Lower cover for one side of a swivelling carrier that houses mains supplies. Datum: the swivel axis; x along the carrier, y outward, z up.

A 108 mm column rises on the axis to z 2, and the cover turns round it. Above, a white hood overlaps yours, its inner face at y 101, its edge running through (x, z) -328, -110; -142, 70; 250, 217. The opposite cover meets yours at y 0. M4 threads wait in a foot at 259, 10, 105, sloping 20 degrees, and a bar at -182, 10, -170.

A steel floor at z -160 carries a switched mains inlet at -150, 42, video sockets at -215 and -250, 48, and an earth pin at -285, 58; plugs enter from below. The supplies, 350 W, draw air in beside the column. The plastic must resist flame and disinfectant. Yearly need: 450.

A shell about 850 mm long, at 450 a year, doesn't pay for an injection mould. I form it from 6 mm flame-retardant ABS, trim it on a router and paint it. The 100 mm deep shape stretches the sheet to about 2.2 times its area, so the wall averages 2.7 mm, close to the 3 mm programmed, and is thinner in the corners; a 3 mm sheet would end at 1.4 mm. It comes off its tool sideways, so the walls have 2 degrees of draft, and the edge stops 0.2 mm short of the middle plane.

The side rises 10 mm behind the hood's edge. Its outer face at y 100.9 leaves 0.1 mm for glue, as far forward as x 150. From there the shell narrows toward its nose, and the lap stays open by up to 11 mm and takes no glue. A cone shrouds the column and clears it by about 4 mm, so the carrier can turn.

One bay, 106 mm long, opens under sockets and earth pin; the steel floor closes it, and the plugs stay outside. The inlet has a 56 mm hole, set 8 mm off centre to let a finger reach the switch. Air enters through fifteen slots, 4 mm wide. Two M4 screws from beneath hold the shell to foot and bar. Two further 8 mm holes take plugs.

The part in CadQuery (millimetres):

```python
"""Near belly."""

import math
import cadquery as cq

CLEAR = {3: 3.4, 4: 4.5, 5: 5.5, 6: 6.6, 8: 9, 10: 11}
PAINT = 0.06


def frame(start, end, along):
    """A place along one side of an outline in x and z, with y kept and z inward."""
    (x0, z0, _), (x1, z1, _) = start, end
    side = cq.Plane((x0, 0, z0), (x1 - x0, 0, z1 - z0), (z0 - z1, 0, x1 - x0))
    return side.location * cq.Location((along, 0, 0))


CARRIER_LENGTH = 400
WALL, DRAFT, BOND, RIM = 3, 2, 0.1, 0.2  # formed covers, the glue line of their laps, half the seam between two halves
BELLY_HALF = 104 - WALL - BOND
BELLY_EDGE = 14
BELLY_FORM = [(-356, -168, 22), (-68, -176, 30), (82, 36, 260), (350, 135, 500), (530, 150, 22), (530, 315, 22), (100, 225, 300), (-356, 45, 22)]
CARRIER_SEAM = [(-410, -110), (-328, -110), (-150, 82, 450), (249, 219, 2000), (550, 289)]
SEAM_LAP = 10
COLUMN_NOTCH, CONNECTOR_BAY = (-58, 80, 62), (-304, -198, 74)  # from, to, depth from the seam
SLEEVE = ((63, -130), (78, 30))  # the cone round the column: radius, height
VENT_START, VENT_SLOPE, VENT_PITCH, VENT_COUNT, VENT_ROWS, VENT_CUTTER, VENT_WIDTH = (-30, -133), 54.7, 33, 5, (72, 79, 86), 32, 4
BELLY_PLUGS = [cq.Location((481, 7, 193), (0, 1, 0), 99), cq.Location((72.8, 7, -26), (0, 1, 0), 95)]
CHASSIS_FLOOR = -160
INLET_AT = cq.Location((-150, 42, CHASSIS_FLOOR), (1, 0, 0), 180)
BELLY_FOOT, BELLY_BAR = frame(*BELLY_FORM[2:4], 190), frame(*BELLY_FORM[:2], 174)
SCREW_GRIP = WALL + 0.3 + PAINT
BELLY_SCREWS = [
    place
    * cq.Location((0, 0, 0), (1, 0, 0), DRAFT)
    * cq.Location((0, 10, 0), (1, 0, 0), 180)
    * cq.Location((0, 0, PAINT))
    for place in (BELLY_FOOT, BELLY_BAR)
]


def corners(points, inset=0.0):
    """Lines and tangent arcs through an outline's corners, moved inward by inset."""
    spots, stops = [cq.Vector(p[0], p[1]) for p in points], []
    for k, here in enumerate(spots):
        a, b = (here - spots[k - 1]).normalized(), (spots[(k + 1) % len(spots)] - here).normalized()
        turn = math.atan2(a.cross(b).z, a.dot(b))
        inward = cq.Vector(-a.y - b.y, a.x + b.x).normalized()
        here = here + inward * (inset / math.cos(turn / 2))
        if len(points[k]) == 2:
            stops.append((here,))
            continue
        radius = max(points[k][2] - math.copysign(1, turn) * inset, 0.5)
        reach, sag = radius * math.tan(abs(turn) / 2), math.copysign(radius / math.cos(turn / 2) - radius, turn)
        stops.append((here - a * reach, here + inward * sag, here + b * reach))
    edges = []
    for k, stop in enumerate(stops):
        following = stops[(k + 1) % len(stops)][0]
        if len(stop) == 3:
            edges.append(cq.Edge.makeThreePointArc(*stop))
        if (following - stop[-1]).Length > 1e-6:
            edges.append(cq.Edge.makeLine(stop[-1], following))
    return cq.Wire.assembleEdges(edges)


def sketch(at, points, inset=0.0):
    """An outline in x and z, at y = at."""
    return corners(points, inset).moved(cq.Plane.XZ((0, at, 0)).location)


def block(x0, x1, y0, y1, z0, z1):
    return cq.Workplane("XY", origin=(x0, y0, z0)).box(x1 - x0, y1 - y0, z1 - z0, centered=False)


def boss(d, start, end, place):
    return cq.Workplane(cq.Plane(place)).workplane(offset=start).circle(d / 2).extrude(end - start)


def creases(body):
    """The edges between the drafted walls of a shell and the faces that close it."""
    def steep(face):
        return abs(abs(face.normalAt().y) - math.sin(math.radians(DRAFT))) < 0.004

    faces = body.faces().vals()
    walls = [e for f in faces if steep(f) for e in f.Edges()]
    caps = [f for f in faces if not steep(f) and f.normalAt().y > -0.9]
    return [e for f in caps for e in f.Edges() if any(e.isSame(w) for w in walls)]


def tub(form, half, edge, wall, plan, rim):
    """The solid shape of a formed half cover, from its rim to its side at y = half; with wall, the room inside it."""
    slope = math.tan(math.radians(DRAFT))
    levels = [sketch(at, form, wall + at * slope) for at in (rim, half + 5)]
    body = cq.Workplane(obj=cq.Solid.makeLoft(levels, True)).intersect(plan)
    return body.newObject(creases(body)).fillet(edge - wall)


def belly_plan(wall):
    """Flat sides that run into a nose, which narrows downward."""
    sections = []
    for z, radius in ((-200, 21), (340, 107)):
        half, r, x = BELLY_HALF - wall, radius - wall, CARRIER_LENGTH - 3
        section = (
            cq.Workplane("XY", origin=(0, 0, z))
            .polyline([(x + r, -3), (x + r, -30), (-450, -30), (-450, half), (150, half)])
            .bezier([(150, half), (270, half), (320, r - 3), (x, r - 3)])
            .threePointArc((x + r * math.sqrt(0.5), r * math.sqrt(0.5) - 3), (x + r, -3))
            .close()
        )
        sections.append(section.val())
    return cq.Workplane(obj=cq.Solid.makeLoft(sections, True))


def belly_form(wall=0, rim=RIM):
    (r0, z0), (r1, z1) = SLEEVE
    cone = cq.Workplane(
        obj=cq.Solid.makeCone(
            r0 - 1 - wall, r1 - wall, z1 - z0 + 12 - wall,
            cq.Vector(0, -2, z0 - 12 + wall), cq.Vector(0, 0, 1),
        )
    ).intersect(block(-100, 100, rim, 100, -200, 100))
    return tub(BELLY_FORM, BELLY_HALF, BELLY_EDGE, wall, belly_plan(wall), rim).union(cone)


def vents(y):
    """One row of disc cutters, up the slope."""
    slope = math.radians(VENT_SLOPE)
    row = cq.Plane(
        (VENT_START[0], y - VENT_WIDTH / 2, VENT_START[1]),
        (math.cos(slope), 0, math.sin(slope)),
        (0, 1, 0),
    )
    return (
        cq.Workplane(row)
        .pushPoints([(k * VENT_PITCH, 0) for k in range(VENT_COUNT)])
        .circle(VENT_CUTTER / 2)
        .extrude(VENT_WIDTH)
    )


def belly_trim():
    outline = [(550, -220), *[(u, v + SEAM_LAP, *r) for u, v, *r in CARRIER_SEAM[:1:-1]], (-336, -96, 12), (-410, -96), (-410, -220)]
    return cq.Workplane(obj=cq.Solid.extrudeLinear(sketch(-5, outline), [], cq.Vector(0, 125, 0)))


def belly():
    shell = (
        belly_form()
        .cut(belly_form(WALL, -1))
        .intersect(belly_trim())
        .cut(block(*COLUMN_NOTCH[:2], -1, COLUMN_NOTCH[2], -190, SLEEVE[0][1]))
    )
    for y in VENT_ROWS:
        shell = shell.cut(vents(y))
    for place in BELLY_SCREWS:
        shell = shell.cut(boss(CLEAR[4], -SCREW_GRIP - 0.5, 0.5, place))
    return shell


shell = belly()
for place in BELLY_PLUGS:
    shell = shell.cut(boss(8, -8, 3, place))
shell = shell.cut(boss(56, 0, 20, INLET_AT * cq.Location((8, 0, 0))))  # room for a finger on the switch beside the plug
shell = shell.cut(block(*CONNECTOR_BAY[:2], -1, CONNECTOR_BAY[2], CHASSIS_FLOOR - 20, CHASSIS_FLOOR))  # the chassis' floor closes it

result = shell
```
